Over the fan of a vertical pump motor goes a guard that lets air in from above, leads it down along the motor's fins and keeps fingers off the blades (ISO 13857). Heights count upward from the motor housing's top face: the fan is 104 mm across and its blades reach 39.5 mm; four posts, 90° apart, have their tops at 16.5 mm, and two opposite ones have radial M4 threads at 11.5 mm, where their outer faces are 68.6 mm from the axis; ribs between the posts, up to 4 mm high, reach 78.6 mm from the axis on the diagonals; the fins' tips, 68.5 mm from the axis at mid-side, end at −3 mm. The guard may rise to 50 mm, carries only its own weight, meets coolant splashes and air at 40 °C, and is needed 10,000 times a year.

Posts at the sides and longer ribs on the diagonals call for a rounded square, 143 mm across its sides at the rim. It is moulded in PA6-GF30, which does not rust under splashes, with 2 mm walls, a 3 mm roof and 2.5° of draft.

- **Grille:** 150 holes of 5.5 mm give 150 × 23.76 = 3,560 mm² for air. ISO 13857 asks 5 mm of distance behind a round hole of up to 6 mm; the blades are nearly 6 mm below the roof's outer face.
- **Air path:** about 16 mm stays free between fan and side walls. The rim reaches down to −9 mm, 6 mm past the fins' upper ends, so the air leaves along them.
- **Height:** four inner ledges land on the posts. They are 1.2 mm thick at the lower edge, thinner than the wall, to limit sink marks.
- **Fixing:** two 4.5 mm side holes, each with a flat seat for an M4 head, are formed by slides.

CAD program (CadQuery, mm):

```python
"""Fan cover.

The rim is at z = 0, 9 mm below the motor housing's top face. COVER_Z, COVER_SCREW_Z and
POST_TOP count from the pump's mounting face, 187 mm below the rim.
"""

from math import cos, radians, sin, sqrt, tan
import cadquery as cq

COVER_Z, COVER_H, COVER_W, COVER_SIDE_R, COVER_CORNER_R = 187, 56, 143, 210, 33
COVER_T, COVER_DRAFT, COVER_EDGE_R, COVER_DOME_R, COVER_SCREW_Z = 2, 2.5, 7, 800, 207.5
COVER_SEAT, COVER_ROOF, POST_TOP, LEDGE_R, LEDGE_T = 70.3, 3, 212.5, 63.5, 1.2
GRILLE, GRILLE_HOLE = {11.5: 10, 19: 16, 26.5: 22, 34: 28, 41.5: 34, 49: 40}, 5.5
M4_CLEAR = 4.5


def slope(angle):
    return tan(radians(angle))


def polar(radius, angle):
    return radius * cos(radians(angle)), radius * sin(radians(angle))


def cover_section(z, less):
    """Outline at z: four bowed sides with round corners, drawn in by less."""
    side = COVER_W / 2 - less
    r = COVER_CORNER_R - less
    d = COVER_SIDE_R - COVER_W / 2  # from the axis to the centre of a side's arc
    s = COVER_SIDE_R - COVER_CORNER_R  # from there to the centre of a corner's arc
    c = (sqrt(2 * s**2 - d**2) - d) / 2  # x and y of the centre of a corner's arc
    p, q = c + r * (c + d) / s, c + r * c / s  # where side and corner meet
    m = c + r / sqrt(2)
    return (
        cq.Workplane("XY", origin=(0, 0, z))
        .moveTo(p, -q)
        .threePointArc((side, 0), (p, q))
        .threePointArc((m, m), (q, p))
        .threePointArc((0, side), (-q, p))
        .threePointArc((-m, m), (-p, q))
        .threePointArc((-side, 0), (-p, -q))
        .threePointArc((-m, -m), (-q, -p))
        .threePointArc((0, -side), (q, -p))
        .threePointArc((m, -m), (p, -q))
        .close()
        .val()
    )


def cover_body(inset=0):
    """The fan cover as a solid, or with inset the room inside it."""
    sections = [cover_section(z, inset + z * slope(COVER_DRAFT)) for z in (0, COVER_H + 1)]
    dome = (
        cq.Workplane("XY")
        .sphere(COVER_DOME_R - inset * COVER_ROOF / COVER_T)
        .rotate((0, 0, 0), (1, 0, 0), 90)
        .translate((0, 0, COVER_H - COVER_DOME_R))
    )
    return (
        cq.Workplane(obj=cq.Solid.makeLoft(sections, True))
        .intersect(dome)
        .faces("%SPHERE")
        .edges()
        .fillet(COVER_EDGE_R - inset)
    )


GRILLE_HOLES = [polar(r, 360 / n * k) for r, n in GRILLE.items() for k in range(n)]


def cover_screw_holes():
    """A hole and its flat seat, each side."""
    seat = cq.Workplane("XZ", origin=(0, COVER_SEAT, COVER_SCREW_Z - COVER_Z))
    hole = seat.circle(M4_CLEAR / 2).extrude(4).union(seat.circle(9 / 2).extrude(-30))
    return hole.union(hole.rotate((0, 0, 0), (0, 0, 1), 180))


def cover_inside():
    """Less four ledges that land on the end shield's posts"""
    room = cover_body(COVER_T)
    height = COVER_Z + COVER_H - POST_TOP
    grow = 2 * height * slope(0.6)
    ledge = (
        cq.Workplane("XY", origin=(LEDGE_R + 10 / 2, 0, POST_TOP - COVER_Z))
        .rect(10, LEDGE_T)
        .workplane(offset=height)
        .rect(10 + grow, LEDGE_T + grow)
        .loft(ruled=True)
    )
    for k in range(4):
        room = room.cut(ledge.rotate((0, 0, 0), (0, 0, 1), 90 * k))
    return room


grille = (
    cq.Workplane("XY", origin=(0, 0, COVER_H - 10))
    .pushPoints(GRILLE_HOLES)
    .circle(GRILLE_HOLE / 2)
    .extrude(10)
)

cover = cover_body().cut(cover_inside()).cut(grille).cut(cover_screw_holes())

result = cover
```
